This moving barrel of a pneumatic lift table is cylinder and guide in one. Outside, it slides in 90 mm guide bands with 0.04 mm of play. Inside, at up to 1 MPa, it runs 30 mm over a fixed 40 mm piston, 11.5 mm thick, with a 4 mm bumper at each end. From its lower face: a 44.9 mm rod cover fills 5.65 to 12.8 mm, held by a DIN 472 ring for 45 mm; two fixed pins, 34 mm from the axis at -60° and 120°, stand on 18 mm pads that reach up to 1.8 mm, and have 17 mm collars up to 20.3 mm and 9.95 mm shanks, full size to 59.8 mm, when closed. They need 10 × 12 × 8 bushes. On top, a table takes four M6 screws on a 34 mm radius at 0°, 90°, 180° and 270°, a 4 mm dowel at 45° and a 46 × 2 O-ring. Switches on all four sides must sense 8 × 10 mm magnets. Volume: 1,500 a year.

The length follows from what is inside: 12.8 mm to the top of the cover, then 4 + 30 + 11.5 + 4, makes 62.3 mm. It is turned from thick 6061-T6 tube, honed, hard anodised and polished, because both inside and outside are sliding faces. The outside is turned to 89.93 mm, and the coating brings it to size.

Each pin hole begins as a 19 mm room, 21.8 mm deep, which clears the collar by 1.5 mm. The bush sits directly above it, so at full stroke it still runs on full shank. The table closes these holes on top. A channel and an 11 mm return hole let each one breathe; otherwise the pin would pump trapped air.

Tapers lead the seals in past the edges: 30° at the lower mouth and at the bore, 27° behind the retaining ring's groove. The magnets sit in 17 mm pockets near the outside, one facing each side.

The thinnest place is 0.75 mm, between the retaining ring's groove and the collar rooms.

The part in build123d (millimetres):

```python
"""Sleeve, with its lower face at z = 0.

A name ending in _Z is a height above the base's outer face, 9.2 mm below that face when closed.
"""

from math import cos, radians, sin, tan
from build123d import *

BORE = 40  # honed; bore, rod and sleeve are polished to Ra 0.2 after hard anodising
STROKE = 30
EDGE = 0.5
SMALL_EDGE = 0.3
DRILL_POINT = 140
FLAT_BOTTOM = 180
TAP_RUN = 3  # drilled past a blind thread
PLATE_T = 8
CLOSED_HEIGHT = 78
TABLE_REGISTER_DEPTH = 1.5  # centres the table on the sleeve
PAD_H = 3  # pads on the base's inner face locate the rod and the pins
SCREW_D = 6
SCREW_PITCH = 1
SCREW_THREAD_DEPTH = 16
SLEEVE_D = 90
SLEEVE_PLAY = 0.07  # 0.04 when anodised and polished; the bands are picked by thickness to give it
PIN_CIRCLE_R = 34
PIN_ANGLE = -60
PIN_LEAD = 1
PIN_BUSH_D = 12  # ISO 3547 bush 10x12x8
PIN_BUSH_L = 8  # short, and level with the bands at mid-stroke, so that tilt does not cock it
PIN_CLEAR_D = 11
COLLAR_ROOM_D = 19
VENT_TURN = 30  # from each pin to its return hole
VENT_W = 6
VENT_DEPTH = 2
END_ROOM = 1.2  # under the sleeve, which lands flat on the base if the bumper is overloaded
CLEAR_ROOM = 1.5  # over the pins and their collars, which are never struck
COVER_SEAT_D = 45
SEAL_LEAD = 1.5  # length of the tapers that seals pass
SEAL_LEAD_ANGLE = 30
CLIP_Z = 13  # DIN 472 45 x 1.75 and its groove
CLIP_GROOVE_D = 47.5
CLIP_GROOVE_W = 1.85
CLIP_GROOVE_LEAD = 1  # taper behind the groove, for the cover's O-ring
BARREL_CORD = 2
BARREL_GROOVE_W = 2.8
TABLE_RING_BORE = 46
TABLE_GROOVE_DEPTH = 1.5
MAGNET_CIRCLE_R = 39
MAGNET_POCKET_D = 8.1
MAGNET_POCKET_DEPTH = 17  # both ends of the stroke lie within reach of a switch
COVER_SHOULDER_Z = 22
DOWEL = (4, 8, 4)
DOWEL_GRIP = 0.02
TABLE_DOWEL_ANGLE = 45
REAM_STOCK = 0.2
REAM_RUN = 1  # drilled past a blind reamed seat


def polar(radius, angle):
    return (radius * cos(radians(angle)), radius * sin(radians(angle)))


def point_length(diameter, point=DRILL_POINT):
    return diameter / 2 * tan(radians(90 - point / 2))


TABLE_Z = CLOSED_HEIGHT - PLATE_T
SLEEVE_Z = PLATE_T + END_ROOM
SLEEVE_TOP_Z = TABLE_Z + TABLE_REGISTER_DEPTH
SLEEVE_L = SLEEVE_TOP_Z - SLEEVE_Z
PAD_Z = PLATE_T + PAD_H
COVER_FLANGE_Z = CLIP_Z + CLIP_GROOVE_W
PIN_L = SLEEVE_TOP_Z - CLEAR_ROOM - PAD_Z
PIN_BUSH_Z = PAD_Z + PIN_L - PIN_LEAD - STROKE - PIN_BUSH_L
COLLAR_ROOM_DEPTH = PIN_BUSH_Z - SLEEVE_Z
SEAL_LEAD_RISE = SEAL_LEAD * tan(radians(SEAL_LEAD_ANGLE))
TABLE_GROOVE_D = TABLE_RING_BORE + 2 * BARREL_CORD
TABLE_GROOVE_BORE = TABLE_GROOVE_D - 2 * BARREL_GROOVE_W
TABLE_SCREWS = [polar(PIN_CIRCLE_R, angle) for angle in range(0, 360, 90)]
MAGNETS = [polar(MAGNET_CIRCLE_R, angle) for angle in range(0, 360, 90)]
PINS = [polar(PIN_CIRCLE_R, PIN_ANGLE + angle) for angle in (0, 180)]
VENTS = [polar(PIN_CIRCLE_R, PIN_ANGLE + VENT_TURN + angle) for angle in (0, 180)]
TABLE_DOWEL_AT = polar(PIN_CIRCLE_R, TABLE_DOWEL_ANGLE)


def from_top(points, z):
    return [Pos(x, y, z) for x, y in points]


def from_below(points, z=0):
    return [Pos(x, y, z) * Rot(180, 0, 0) for x, y in points]


def drilling(*steps, mouth=0, point=DRILL_POINT):
    """The room of a hole: (diameter, depth) steps, a chamfered mouth and the drill's point."""
    first, last = steps[0], steps[-1]
    outline = [(0, 1), (first[0] / 2 + mouth + 1, 1), (first[0] / 2, -mouth)] if mouth else [(0, 1), (first[0] / 2, 1)]
    for (diameter, depth), (smaller, _) in zip(steps, steps[1:]):
        outline += [(diameter / 2, -depth), (smaller / 2, -depth)]
    outline += [(last[0] / 2, -last[1]), (0, -last[1] - point_length(last[0], point))]
    with BuildPart(mode=Mode.PRIVATE) as room:
        with BuildSketch(Plane.XZ):
            Polygon(*outline, align=None)
        revolve(axis=Axis.Z)
    return room.part


def screw_thread():
    return drilling((SCREW_D, SCREW_THREAD_DEPTH), (SCREW_D - SCREW_PITCH, SCREW_THREAD_DEPTH + TAP_RUN), mouth=SMALL_EDGE)


def dowel_seat(dowel):
    diameter, length, proud = dowel
    return drilling((diameter - DOWEL_GRIP, length - proud), (diameter - REAM_STOCK, length - proud + REAM_RUN), mouth=SMALL_EDGE)


def ring(bore, outside, height, z=0):
    with BuildPart(mode=Mode.PRIVATE) as plain:
        with BuildSketch(Plane.XY.offset(z)):
            Circle(outside / 2)
            Circle(bore / 2, mode=Mode.SUBTRACT)
        extrude(amount=height)
    return plain.part


outer_r, bore_r, seat_r, seat_l = (SLEEVE_D - SLEEVE_PLAY) / 2, BORE / 2, COVER_SEAT_D / 2, COVER_SHOULDER_Z - SLEEVE_Z
groove_end = COVER_FLANGE_Z - SLEEVE_Z
with BuildPart() as sleeve:
    with BuildSketch(Plane.XZ):
        Polygon((seat_r + SEAL_LEAD_RISE, 0), (outer_r - EDGE, 0), (outer_r, EDGE),
                (outer_r, SLEEVE_L - EDGE), (outer_r - EDGE, SLEEVE_L), (bore_r + EDGE, SLEEVE_L), (bore_r, SLEEVE_L - EDGE),
                (bore_r, seat_l + SEAL_LEAD), (bore_r + SEAL_LEAD_RISE, seat_l), (seat_r, seat_l),
                (seat_r, groove_end + CLIP_GROOVE_LEAD), (seat_r + EDGE, groove_end), (seat_r, groove_end), (seat_r, SEAL_LEAD), align=None)
    revolve(axis=Axis.Z)
    add(ring(BORE, CLIP_GROOVE_D, CLIP_GROOVE_W, CLIP_Z - SLEEVE_Z), mode=Mode.SUBTRACT)
    # Lower end: pin holes with their bush seats, and the magnets' pockets
    with Locations(from_below(PINS)):
        add(drilling((COLLAR_ROOM_D, COLLAR_ROOM_DEPTH), mouth=SMALL_EDGE, point=FLAT_BOTTOM), mode=Mode.SUBTRACT)
    with Locations(from_below(PINS, COLLAR_ROOM_DEPTH)):
        add(drilling((PIN_BUSH_D, PIN_BUSH_L), (PIN_CLEAR_D, SLEEVE_L), mouth=EDGE), mode=Mode.SUBTRACT)
    with Locations(from_below(MAGNETS)):
        add(drilling((MAGNET_POCKET_D, MAGNET_POCKET_DEPTH), mouth=SMALL_EDGE, point=FLAT_BOTTOM), mode=Mode.SUBTRACT)
    # Each pin hole breathes through a channel under the table and a return hole
    with Locations(*VENTS):
        Hole(PIN_CLEAR_D / 2)
    with BuildSketch(Plane.XY.offset(SLEEVE_L)):
        for pin, vent in zip(PINS, VENTS):
            SlotCenterPoint((Vector(pin) + Vector(vent)) / 2, vent, VENT_W)
    extrude(amount=-VENT_DEPTH, mode=Mode.SUBTRACT)
    # Upper end: O-ring groove, threads and dowel for the table
    add(ring(TABLE_GROOVE_BORE, TABLE_GROOVE_D, TABLE_GROOVE_DEPTH, SLEEVE_L - TABLE_GROOVE_DEPTH), mode=Mode.SUBTRACT)
    with Locations(from_top(TABLE_SCREWS, SLEEVE_L)):
        add(screw_thread(), mode=Mode.SUBTRACT)
    with Locations((*TABLE_DOWEL_AT, SLEEVE_L)):
        add(dowel_seat(DOWEL), mode=Mode.SUBTRACT)

result = sleeve.part
```
